This piece drives a valve's gear quadrant, and its friction has to hold the valve still when nobody is at the wheel. Datum: its mid-length, on the quadrant's middle plane.
- Quadrant: 44 teeth, module 2.5, 20° pressure angle, 24 mm face, 55 mm pitch radius; axes 71.5 mm apart; 44:1, and clockwise input must shut the valve, which takes a left-hand thread.
- Shaft: 15 mm, turning it through a 5 mm spring pin 28 mm above the datum; up to 45 Nm.
- Thrust: 7.3 kN at full torque and 10.3 kN at the end stops, either way, into 3 mm bronze washers of 15.1 x 28 mm that lie against walls at ±39 mm; the upper wall has a 20.5 mm hole. End play 0.2 mm.
- Housing pocket: 41 mm wide.
- Runs in grease, by hand; 400 a year.

A ratio of 44:1 on 44 teeth means one start, with a lead of 7.85 mm. The centre distance leaves a 16.5 mm pitch radius, so the lead angle is atan(7.85 / 103.7) = 4.3°. That is shallow enough for thread and washers to hold the load down to a friction of about 0.045.

Sliding under 7.3 kN calls for a hard, smooth thread: C45, turned and threaded from bar, induction hardened, then ground in the bore and on the ends.

The walls are 78 mm apart. Two washers and 0.2 mm of play leave a length of 71.8 mm, held closely because it sets the lost motion.

The thread is 36 mm long and 38 mm over its tips. It runs out at both ends over 26 mm hubs, which lie just below its root, so the tool leaves freely. The upper one takes the pin. Its washer bears only outside the wall's hole, so it sees 10.3 kN / 201 mm² = 51 MPa.

The part in FreeCAD (millimetres):

```python
"""Worm."""

import math
import FreeCAD as App
import Part
from FreeCAD import Vector

MODULE = 2.5
PRESSURE_ANGLE = 20
WORM_PITCH_R = 16.5
LEAD = math.pi * MODULE
WALL_Y, WORM_WASHER = 39, (15.1, 28, 3)  # the faces that take the worm's thrust; bore, outside and thickness
WORM_FLOAT = 0.2  # end play between the washers
WORM_L, THREAD_L, WORM_HUB_D, WORM_PIN_D, WORM_PIN_Y = 2 * (WALL_Y - WORM_WASHER[2]) - WORM_FLOAT, 36, 26, 5, 28
WORM_ROOT_R, WORM_TIP_R, WORM_GAP = WORM_PITCH_R - 1.25 * MODULE, WORM_PITCH_R + MODULE, 1.65
SPINDLE_D = 15
WHEEL_POSE = 26.5
WORM_GROOVE_Z = LEAD * (90 - WHEEL_POSE) / 360  # a turn of the thread stands in the quadrant's first gap

top = WORM_GAP / 2 + (WORM_TIP_R + 0.3 - WORM_ROOT_R) * math.tan(math.radians(PRESSURE_ANGLE))
profile = Part.makePolygon([
    Vector(WORM_ROOT_R, 0, -WORM_GAP / 2),
    Vector(WORM_TIP_R + 0.3, 0, -top),
    Vector(WORM_TIP_R + 0.3, 0, top),
    Vector(WORM_ROOT_R, 0, WORM_GAP / 2),
    Vector(WORM_ROOT_R, 0, -WORM_GAP / 2),
])
helix = Part.makeLongHelix(LEAD, 6 * LEAD, WORM_PITCH_R, 0, True)  # left-handed, runs out past both ends of the thread
groove = Part.Wire(helix.Edges).makePipeShell([profile], True, True)

hub = Part.makeCylinder(WORM_HUB_D / 2, WORM_L, Vector(0, 0, -WORM_L / 2))
worm = hub.multiFuse([
    Part.makeCone(WORM_HUB_D / 2, WORM_TIP_R, 3, Vector(0, 0, -THREAD_L / 2)),
    Part.makeCylinder(WORM_TIP_R, THREAD_L - 6, Vector(0, 0, 3 - THREAD_L / 2)),
    Part.makeCone(WORM_TIP_R, WORM_HUB_D / 2, 3, Vector(0, 0, THREAD_L / 2 - 3)),
]).removeSplitter()
worm = worm.rotated(Vector(0, 0, 0), Vector(0, 0, 1), 90)
worm = worm.cut(groove.translated(Vector(0, 0, WORM_GROOVE_Z - 3 * LEAD)))
worm = worm.cut(Part.makeCylinder(SPINDLE_D / 2, 2 * WORM_L, Vector(0, 0, -WORM_L)))
worm = worm.cut(
    Part.makeCylinder(WORM_PIN_D / 2, 2 * WORM_HUB_D, Vector(-WORM_HUB_D, 0, WORM_PIN_Y), Vector(1, 0, 0))
)

result = worm
Part.show(result)
```
